Cooling air enters a rover's body through three slots in each of two mirrored side panels, and this part must keep dust and splashes out. Measure x along the panel from its rear edge and height from the floor. Each slot is 9 mm wide and falls forward at 56°. The upper end centres are at x 120, 156 and 192, height 386. The slots are 70, 70 and 58 mm long overall. Behind the panel, the body's floor rises past height 322 at x 215 and 333 at x 238; the panel's top edge is at height 406. Two are needed a year, one per side.

Water-repellent felt passes air and stops drops and grit. A flat mat, 2 mm thick and glued behind the slots, needs no frame. Being flat, the same piece turned over fits the opposite panel.

The outline follows the slots. Its rear edge leans with them and leaves 3.5 mm of glue land at the narrowest place; above the slots there is 6.5 mm. The top stays at height 397, 9 mm below the panel's top edge. The lower edge lies at 324, and its front corner is cut up to 336 at x 238, so the mat stays 2 mm or more above the rising floor. Laser cutting makes this five-sided shape without a die, and the corners are rounded to 3 mm.

The model, in FreeCAD:

```python
"""Vent filter."""

import math
import FreeCAD as App
import Part
from FreeCAD import Vector

FILTER_T, VENT_FILTER = 2, [(103, 397), (152, 324), (215, 324), (238, 336), (197, 397)]


def rounded(corners, radius):
    points = [Vector(x, y, 0) for x, y in corners]
    arcs = []
    for i, corner in enumerate(points):
        to_last = (points[i - 1] - corner).normalize()
        to_next = (points[(i + 1) % len(points)] - corner).normalize()
        half = to_last.getAngle(to_next) / 2
        setback = radius / math.tan(half)
        inward = (to_last + to_next).normalize()
        arcs.append((
            corner + to_last * setback,
            corner + inward * (radius / math.sin(half) - radius),
            corner + to_next * setback,
        ))

    edges = []
    for i, (start, middle, end) in enumerate(arcs):
        edges.append(Part.Arc(start, middle, end).toShape())
        edges.append(Part.LineSegment(end, arcs[(i + 1) % len(arcs)][0]).toShape())
    return Part.Face(Part.Wire(edges))


def make_vent_filter():
    return rounded(VENT_FILTER, 3).extrude(Vector(0, 0, FILTER_T))


result = make_vent_filter()
Part.show(result)
```
